A hooked arm swings by hand from hanging to level, and must stay up while a machine runs beneath it. Design the part that carries its pivot and everything that holds and senses it.

- The arm is flat bar, 10 x 40 mm, with its pivot on its centreline. It weighs 2.3 kg and pulls with 23 N m when level.
- An M12 bolt clamps it against friction washers with 9 kN, and a nut locks the bolt behind the part.
- Level is set by an M10 cap screw whose 16 mm head stops the arm's upper edge.
- A spring latch with an M16 x 1.5 body and a 10 mm bolt snaps in under the arm.
- An M12 x 1 proximity switch may see the arm only in its last few degrees.
- The part hangs from a 30 mm square tube whose top is 227 mm above the pivot.
- 40 a year.

Four threaded items must sit accurately round one arm, so a single flat plate carries them all. It is laser-cut from 15 mm S235, then drilled and tapped in a jig. The thickness gives the M12 bolt 1.25 diameters of thread.

The shape is an L. A stem 60 mm wide rises to the tube, and a foot 90 mm high reaches 140 mm along the level arm.

- The stop is 100 mm out and 28 mm up: half the arm plus half the screw head.
- The latch is 100 mm out and 25.5 mm down, which leaves its bolt 0.5 mm under the arm. There it carries 23 / 0.1 = 230 N.
- The switch is 120 mm out and 18 mm up, near the arm's upper edge. That edge covers it last: the arm reaches its 12 mm face about 4 degrees before level.

Corners below the top edge are rounded to 12 mm.

The arm's switch alone would not prove that the latch is in. The bolt snaps under the arm only 0.5 / 100 rad, or 0.3 degrees, before level, while the switch can see the arm from about 4 degrees; between the two, the machine could run under an arm that only friction holds. So a tab behind the plate, beside the latch, carries a second M12 x 1 switch, in series with the first. The tab is 6 mm S235, 30 mm wide and 60 mm high, and is welded on before the plate goes into the drilling jig.

The second switch needs something to see. The latch's designer is asked for a steel disc, 30 mm across and 8 mm thick, fixed on the bolt's tail with its front 46 mm behind the plate, and for a tail 12 mm longer to hold it. With the bolt fully out, the disc covers half of the switch's 12 mm face, 2 mm away. It leaves the face when the bolt is 6 mm back, and an arm that is not yet past the bolt holds it 8 mm back.

CAD program (build123d, mm):

```python
"""Swing pivot. Hangs from the square tube; the level arm lies along its foot, toward +x."""

from build123d import *

X = Vector(1, 0, 0)
Z = Vector(0, 0, 1)
CAP_HEAD = {4: 7, 5: 8.5, 6: 10, 8: 13, 10: 16, 12: 18}  # ISO 4762
PROXIMITY_D = 12
HEIGHT = 3200
COLLAR_H = 100
LID_T = 5
ROOF_Z = HEIGHT - LID_T - COLLAR_H / 2
ROOF_UNDER = ROOF_Z - COLLAR_H / 2
SWING_AT = (-1390, -130, 2868)
SWING_BAR = (10, 40)
PIVOT_PLATE, PIVOT_FOOT, PIVOT_T = 60, (140, 90), 15
LATCH_D = 10
LATCH_THREAD = 16
LATCH_REACH = 100
STOWED_SWITCH_AT = (120, SWING_BAR[1] / 2 - 2)  # at the arm's upper edge, which covers it last
LATCH_AT = (LATCH_REACH, -(SWING_BAR[1] + LATCH_D) / 2 - 0.5)
SWING_STOP_AT = (LATCH_REACH, (SWING_BAR[1] + CAP_HEAD[10]) / 2)
PROXIMITY_COLLAR = 14  # from a switch's face to the collar that bears on its tab
TAIL_DISC, TAIL_DISC_AT, DISC_GAP = 30, 46, 2  # on the latch bolt's tail: across, its front behind the plate with the bolt out, gap to the switch
LATCH_TAB = (6, 30, 60)
LATCH_TAB_X = LATCH_REACH - TAIL_DISC / 2 - DISC_GAP - PROXIMITY_COLLAR
LOW = (Align.CENTER, Align.CENTER, Align.MIN)


def pose(point=(0, 0, 0), z=Z, x=None):
    """A place whose own z points along z; its own y points up where it can."""
    return Location(Plane(point, x_dir=x or (X if abs(z.Z) > 0.5 else Z.cross(z)), z_dir=z))


def drill(d, mouths, way, depth):
    with Locations(*[pose(m, way) for m in mouths]):
        Cylinder(d / 2, depth, align=LOW, mode=Mode.SUBTRACT)


def drill_plate(d, spots, t):
    drill(d, [(u, v, 0) for u, v in spots], Z, t)


PIVOT_HOLES = [(12, None, (0, 0)), (PROXIMITY_D, 1, STOWED_SWITCH_AT), (LATCH_THREAD, 1.5, LATCH_AT), (10, None, SWING_STOP_AT)]

half, top, toe, foot = PIVOT_PLATE / 2, ROOF_UNDER - SWING_AT[2], PIVOT_FOOT[0], PIVOT_FOOT[1] / 2
with BuildPart() as p:
    with BuildSketch() as s:
        Polygon((-half, -foot), (toe, -foot), (toe, foot), (half, foot), (half, top), (-half, top), align=None)
        fillet(s.vertices().filter_by(lambda v: v.Y < top - 1), 12)
    extrude(amount=PIVOT_T)
    for d, _, spot in PIVOT_HOLES:
        drill_plate(d, [spot], PIVOT_T)
    with Locations((LATCH_TAB_X, LATCH_AT[1], 0)):  # welded on behind; its switch looks toward +x at the disc
        Box(*LATCH_TAB, align=(Align.MIN, Align.CENTER, Align.MAX))
    drill(PROXIMITY_D, [(LATCH_TAB_X, LATCH_AT[1], -TAIL_DISC_AT)], X, LATCH_TAB[0])

result = p.part
```
